Three studs hold the tool on our changer and also place it, so 1,500 a year. Heights count from the top of the aluminium tool body.

The body has an 11.00 mm counterbore, 2.2 deep, and below it an M6 × 0.75 thread down to 11.85. Nothing but the stud may stand above the body. When locked, a hardened plate lies from 0.3 to 4.3. The stud enters it through a 14 mm opening, then a 9 mm slot slides under the head, sideways and under load. Above, the stud is pressed into a hardened conical seat, 25° a side, 11.86 mm across at its mouth at 11.2 and 3.6 high; a 13.2 mm bore leads up to it, and free room ends at 16.

The worst pull is 1,125 N. Any stud must fit any changer without adjustment, and it is changed from above.

Head and nose do the precise work, and both rub, so this is 420 stainless, hardened above the collar. The thread stays tough.

The 12.7 mm head passes the opening with 0.65 mm to spare all round and overlaps the slot by 1.85 mm on each side. The neck is 7.6 mm, with 0.5 mm radii at both ends that still clear the slot. The nose has the seat's 25 degrees and ends at 14.3 mm with a rounded tip.

A 10.99 mm collar, sunk flush, places the stud, because a thread alone wouldn't centre it. The weakest section is the 4.9 mm relief below: 1,125 N gives 60 MPa. Tightened to 3 N m, it has about 2,500 N of preload, so the joint stays closed. A 5 mm hexagon socket in the nose takes the key.

It is turned with stock left on, broached and hardened. Collar, neck, head and nose are then ground in one holding.

The part in build123d (millimetres):

```python
"""Stud. Z counts from the collar's underside, 2.2 below the top of the tool body."""

from math import cos, radians, sin, tan
from build123d import *

EDGE, FINE_EDGE = 0.3, 0.2
LEAD_IN = 0.5
POINT = 140  # carbide drills
FINE_RELIEF_D = 4.9
PLATE_T = 4
JOINT_GAP = 0.3  # under the plate when locked
HEAD_D, HEAD_H, HEAD_CONE, NOSE_ANGLE, NOSE_ROUND = 12.7, 10, 4, 25, 1
NECK_D, NECK_ROUND = 7.6, 0.5
COLLAR_D, COLLAR_H, COLLAR_PLAY = 11, 2.2, 0.01  # sunk flush; it places the nose for its seat
STUD_THREAD, STUD_THREAD_L, STUD_RELIEF_W = 6, 8.5, 1.4
STUD_KEY, STUD_KEY_DEPTH, STUD_KEY_PILOT, STUD_KEY_DRILLED = 5, 3.5, 5.1, 7
NECK_H = COLLAR_H + JOINT_GAP + PLATE_T
DOWN = (Align.CENTER, Align.CENTER, Align.MAX)


def polar(r, angle):
    return r * cos(radians(angle)), r * sin(radians(angle))


def from_above(r, angles, z):
    """Mouths of holes on a circle, in a face that looks up."""
    return Locations(*[Location((*polar(r, a), z)) for a in angles])


def hole(d, depth, point=None, mouth=0):
    """Cuts a hole at each current location, with a drill's point and a chamfered mouth if asked for."""
    Cylinder(d / 2, depth, align=DOWN, mode=Mode.SUBTRACT)
    if point:
        with Locations((0, 0, -depth)):
            Cone(0, d / 2, d / 2 / tan(radians(point / 2)), align=DOWN, mode=Mode.SUBTRACT)
    if mouth:
        Cone(d / 2, d / 2 + mouth, mouth, align=DOWN, mode=Mode.SUBTRACT)


def nose_d(height):
    """Diameter of a stud's nose, so far above where its taper starts."""
    return HEAD_D - 2 * height * tan(radians(NOSE_ANGLE))


def section(*points):
    """Half of a round piece's section, as (radius, z)."""
    with BuildSketch(Plane.XZ) as half:
        Polygon(*points, align=None)
    return half.sketch


def rim(part, d, z):
    """The round edge of diameter d at height z."""
    return [e for e in part.edges().filter_by(GeomType.CIRCLE) if abs(2 * e.radius - d) < 1e-3 and abs(e.arc_center.Z - z) < 1e-3]


def hex_socket(across, depth, z):
    with BuildSketch(Plane.XY.offset(z - depth)) as key:
        RegularPolygon(across / 2, 6, major_radius=False)
    extrude(key.sketch, depth, mode=Mode.SUBTRACT)


collar, top = COLLAR_D - COLLAR_PLAY, NECK_H + HEAD_H
with BuildPart() as stud:
    revolve(section(
        (0, -STUD_THREAD_L), (STUD_THREAD / 2, -STUD_THREAD_L), (STUD_THREAD / 2, -STUD_RELIEF_W), (FINE_RELIEF_D / 2, -STUD_RELIEF_W),
        (FINE_RELIEF_D / 2, 0), (collar / 2, 0), (collar / 2, COLLAR_H), (NECK_D / 2, COLLAR_H), (NECK_D / 2, NECK_H),
        (HEAD_D / 2, NECK_H), (HEAD_D / 2, top - HEAD_CONE), (nose_d(HEAD_CONE) / 2, top), (0, top)), Axis.Z)
    chamfer(rim(stud, STUD_THREAD, -STUD_THREAD_L), LEAD_IN)
    chamfer(rim(stud, collar, 0), EDGE)
    chamfer(rim(stud, HEAD_D, NECK_H), FINE_EDGE)
    fillet(rim(stud, nose_d(HEAD_CONE), top), NOSE_ROUND)
    fillet(rim(stud, NECK_D, COLLAR_H) + rim(stud, NECK_D, NECK_H), NECK_ROUND)
    with from_above(0, [0], top):
        hole(STUD_KEY_PILOT, STUD_KEY_DRILLED, POINT)
    hex_socket(STUD_KEY, STUD_KEY_DEPTH, top)

result = stud.part
```
